A load deck rocks sideways on two short hinge pins in line. The pins stay still in the deck, and the frame below turns on them.

Along each pin, from the outer face of the first deck plate:

- Deck plates, 12 mm thick, from 0 to 12 and from 64 to 76 mm, with 40 mm reamed holes.
- Between them a dry bush, 40 mm inside and 50 long.
- A keeper plate, 8 mm thick, lies on the outer face. Its edge reaches to 14 mm from the pin's axis and must stop the pin from turning or leaving.
- Load: up to 100 kN across the pin; rocking 10° each way.
- Wet, never greased. The workshop must be able to draw the pin.
- 240 a year.

A dry bush lasts only on a hard, smooth, rust-free pin. I turn it from tempered 42CrMo4, then grind and hard chrome it to a finished 39.96 mm.

At 100 kN the bush sees 100 kN / (40 x 50) = 50 MPa. In bending, half the load acts at 32 - 12.5 = 19.5 mm: 50 kN x 19.5 mm / 6,280 mm³ = 155 MPa, low for this steel.

A slot 8.4 mm wide and 6.1 mm deep, cut across one side, takes the keeper's edge. Its flat floor stops rotation and its walls stop the pin from sliding, so no head or thread is needed.

The pin stands 16 mm out of the first plate, which leaves a collar beyond the keeper to grip when drawing it. The far end has a 3 mm taper past the second plate, to find the holes during assembly. Overall length is 95 mm.

The part in FreeCAD (millimetres):

```python
"""Roll pin. z = 0 is the outer face of the first deck plate, and the plates lie toward -z."""

import FreeCAD as App
import Part
from FreeCAD import Vector

PIN_D = 40
BUSH_L = 50
KEEPER = (30, 76, 8)
KEEPER_SUNK = 6
SLOT_FLOOR, SLOT = PIN_D / 2 - KEEPER_SUNK - 0.1, (-0.2, KEEPER[2] + 0.2)
LUG_T = 12
FORK_GAP = BUSH_L + 2


def turned(profile):
    """A piece of revolution about z, from corners (r, z)."""
    points = [Vector(r, 0, z) for r, z in profile]
    face = Part.Face(Part.makePolygon(points + points[:1]))
    return face.revolve(Vector(0, 0, 0), Vector(0, 0, 1), 360)


def hinge_pin_profile(grip):
    r = PIN_D / 2 - 0.02  # f7
    return [(r - 2, -grip - 3), (r, -grip), (r, 15), (r - 1, 16)]


ROLL_GRIP = FORK_GAP + 2 * LUG_T

profile = hinge_pin_profile(ROLL_GRIP)
pin = turned([(0, profile[0][1])] + profile + [(0, profile[-1][1])])
slot = Part.makeBox(PIN_D - SLOT_FLOOR, 2 * PIN_D, SLOT[1] - SLOT[0], Vector(SLOT_FLOOR, -PIN_D, SLOT[0]))

result = pin.cut(slot)
Part.show(result)
```
